This beam lies along the left edge of the robot's deck. It carries one side of a scanner in front and half of the ballast behind. Two a year, outdoors.

Datum: deck top, on the line of the deck bolts; x rearward from the robot's middle.
- Deck: M6 bolts from below at x = ±62 and ±185.
- Scanner guide, on top, from x = −586: M5 screws from above at x = −518.5, −368.5 and −218.5, on a line 15 mm toward the robot's centre.
- Scanner motor: M4 screws up through the beam at x = −165 and −131, on the same line.
- Ballast: an M16 bar crosses at x = 392, 12.7 mm above the deck.

Worst load in front: 42 N down at x = −536, with a nose-down moment of 11.5 N m. At the ballast bar: 54 N down.

Everything bolts to flat faces, and both ends overhang, so I choose rectangular tube: 50.8 × 25.4 × 3.175 mm 6061, sawn to 1,013 mm and drilled in a jig. Nothing is welded or bent.

At the front deck bolt the moment is 42 N × 0.351 m + 11.5 = 26 N m. With a 9 mm hole in the lower wall the section modulus is 2,970 mm³, so the stress is 9 MPa.

Laid flat, the tube has room for two lines of fasteners, the deck's in the middle and the guide's 15 mm inboard. Nobody can hold a nut inside a closed tube, so the lower wall has 9 mm holes for M6 rivet nuts and the upper wall 7 mm holes for M5 ones. The motor's screws pass through both walls in 4.5 mm holes. A 17 mm cross hole takes the ballast bar.

CAD program (build123d, mm):

```python
"""Left rail."""

from build123d import *

CLEAR = {3: 3.4, 4: 4.5, 5: 5.5, 6: 6.6, 8: 8.5, 16: 17}  # clearance holes by thread
RIVET_NUT = {5: (7, 16), 6: (9, 18)}  # hole and length by thread
RAIL_W, RAIL_H, RAIL_WALL = 50.8, 25.4, 3.175  # inch tube
RAIL_X0, RAIL_X1, RAIL_Y = -594, 419, 197.5
RAIL_BOLTS_X = (-185, -62, 62, 185)
BAR_X = 392
BAR_D = 16
GUIDE_Y = 182.5
STEPPER_X = -148
BLOCK_W = 46
BLOCK_SCREWS = [(-17, 0), (17, 0)]
GUIDE_X1 = STEPPER_X - BLOCK_W / 2
WAY_L = 395
WAY_X = GUIDE_X1 - WAY_L / 2
BED_SCREWS = (-150, 0, 150)
CUT = Mode.SUBTRACT
FRONT, SIDE = Plane.YZ, Plane.XZ  # sketch planes with (y, z) and depth along +x, and with (x, z) and depth along -y
ORIGIN = [(0, 0)]


def boss(d, z0, z1, at=ORIGIN, plane=Plane.XY, mode=Mode.ADD):
    with Locations(*[plane.location * Pos(u, v, (z0 + z1) / 2) for u, v in at]):
        Cylinder(d / 2, abs(z1 - z0), mode=mode)


def holes(d, z0, z1, at=ORIGIN, plane=Plane.XY):
    boss(d, z0, z1, at, plane, CUT)


def oblong(length, width, r=0, at=(0, 0), turn=0):
    with BuildSketch() as sketch, Locations(at):
        RectangleRounded(length, width, r, rotation=turn) if r else Rectangle(length, width, rotation=turn)
    return sketch.sketch


def pad(sketch, z0, z1, plane=Plane.XY, mode=Mode.ADD):
    extrude(plane.offset(z0).location * sketch, z1 - z0, dir=plane.z_dir, mode=mode)


side = -1

with BuildPart() as p:
    pad(oblong(RAIL_W, RAIL_H, at=(0, RAIL_H / 2)), RAIL_X0, RAIL_X1, FRONT)
    pad(oblong(RAIL_W - 2 * RAIL_WALL, RAIL_H - 2 * RAIL_WALL, at=(0, RAIL_H / 2)), RAIL_X0, RAIL_X1, FRONT, CUT)
    holes(RIVET_NUT[6][0], 0, RAIL_WALL, [(x, 0) for x in RAIL_BOLTS_X])
    holes(RIVET_NUT[5][0], RAIL_H - RAIL_WALL, RAIL_H, [(WAY_X + x, side * (GUIDE_Y - RAIL_Y)) for x in BED_SCREWS])
    holes(CLEAR[4], 0, RAIL_H, [(STEPPER_X + x, side * (GUIDE_Y - RAIL_Y)) for x, _ in BLOCK_SCREWS])
    holes(CLEAR[BAR_D], -RAIL_W / 2, RAIL_W / 2, [(BAR_X, RAIL_H / 2)], SIDE)

result = p.part
```
